At the back of a small robot's frame, a sloping plate must keep two upright side plates square and hold the owner's switch and charging socket, which each need a 10 mm hole. The side plates are 1.5 mm thick with inner faces 131 mm apart. Measured down the slope from the new plate's top edge, their rear edges are 34 mm long, each with a notch 1.5 mm deep from 5.85 to 26.15 mm. A servo's case hangs past the top edge on the centre line and needs a gap 12.5 mm wide, 5.5 mm down. Skidding sideways puts up to 27 N across the frame, at the ground 71 mm below the middle of the notches. Expect 300 a year, used indoors and handled by pupils.

Squareness comes from a plate that is stiff in its own plane, so a flat 1.5 mm sheet of stainless 304, laser-cut and tumbled, is enough. No bend is needed.

- A 20 mm tab at each end fills the side plate's notch and ends flush outside, where it is welded. The tab's section is 20 × 1.5 = 30 mm², so the whole 27 N on one tab pulls it with about 1 MPa. The lever of 71 mm matters more: 27 × 71 = 1,917 N mm on a section modulus of 1.5 × 20² / 6 = 100 mm³ bends the tab with 19 MPa. Together that is about a tenth of the 205 MPa at which 304 yields.
- The top edge has a vee 13.6 mm wide, with straight sides past the 5.5 mm that the servo needs. It then narrows to a rounded point about 12.7 mm down. That is deeper than the servo needs, but it saves mass and still leaves a slanting web 2.6 mm wide between the vee and the window on each side.
- The two 10 mm holes sit in rings of 15.4 mm diameter, 39.5 mm either side of the centre. That keeps at least 2 mm of metal round each.
- Windows in the rest of the plate save mass and leave slanting webs that act as braces.

Small 3 mm holes are left for the owner's fittings.

The model, in build123d:

```python
"""Rear plate, lying flat: x runs down its slope from the top edge, y across from the centre line."""

from build123d import *

SHEET = 1.5  # frame plates
SMALL = 3  # holes for the owner's fittings
HALF_W = 67
INSIDE = HALF_W - SHEET
POST_L = 34
REAR_TAB = (6, 26)  # from, to, measured down the slope from the top edge


def outline(corners):
    """A flat shape through corners (x, y), or (x, y, radius) where they are rounded."""
    with BuildSketch() as shape:
        Polygon(*[c[:2] for c in corners], align=None)
        for x, y, r in (c for c in corners if len(c) == 3):
            fillet(shape.vertices().sort_by_distance((x, y, 0))[0], r)
    return shape.sketch


def flipped(corners):
    """The same corners on the other side of the x axis, in the opposite order."""
    return [(c[0], -c[1], *c[2:]) for c in reversed(corners) if c[1]]


REAR_VEE = [(0, 6.8, 0.8), (6.5, 6.8, 1.5), (13.3, 0, 1.5)]  # its top is open for the micro servo's case
REAR_EDGE = [(36.6, 0, 3), (32.6, 33), (32.8, 46), (POST_L, INSIDE), (REAR_TAB[1], INSIDE), (REAR_TAB[1], HALF_W), (REAR_TAB[0], HALF_W), (REAR_TAB[0], INSIDE), (0, INSIDE), *REAR_VEE]
REAR_RING, REAR_RING_D, REAR_RING_HOLE = (28.2, 39.5), 15.4, 10
REAR_HOLES = ((17.5, 0), (17.5, 10.3), (32.5, 0), (28.6, 48))
REAR_WINDOWS = ([(8.8, 59.4, 2), (26.5, 59.4, 3), (26, 46), (23.2, 35.5), (17.4, 11.5, 0.9), (8.8, 50, 3)],
                [(19.9, 1.8, 3), (26.4, 32.5), (29.3, 32.5), (33, 4.8, 0.8), (26.5, 1.8, 3)],
                [(5, 12, 0.8), (14.7, 2.4, 1), (5, 48, 0.8)])

with BuildPart() as plate:
    with BuildSketch():
        add(outline(REAR_EDGE + flipped(REAR_EDGE)))
        for corners in (*REAR_WINDOWS, *map(flipped, REAR_WINDOWS)):
            add(outline(corners), mode=Mode.SUBTRACT)
        with Locations(REAR_RING, *flipped([REAR_RING])):
            Circle(REAR_RING_D / 2)
            Circle(REAR_RING_HOLE / 2, mode=Mode.SUBTRACT)
        with Locations(*REAR_HOLES, *flipped(REAR_HOLES)):
            Circle(SMALL / 2, mode=Mode.SUBTRACT)
    extrude(amount=SHEET)

result = plate.part
```
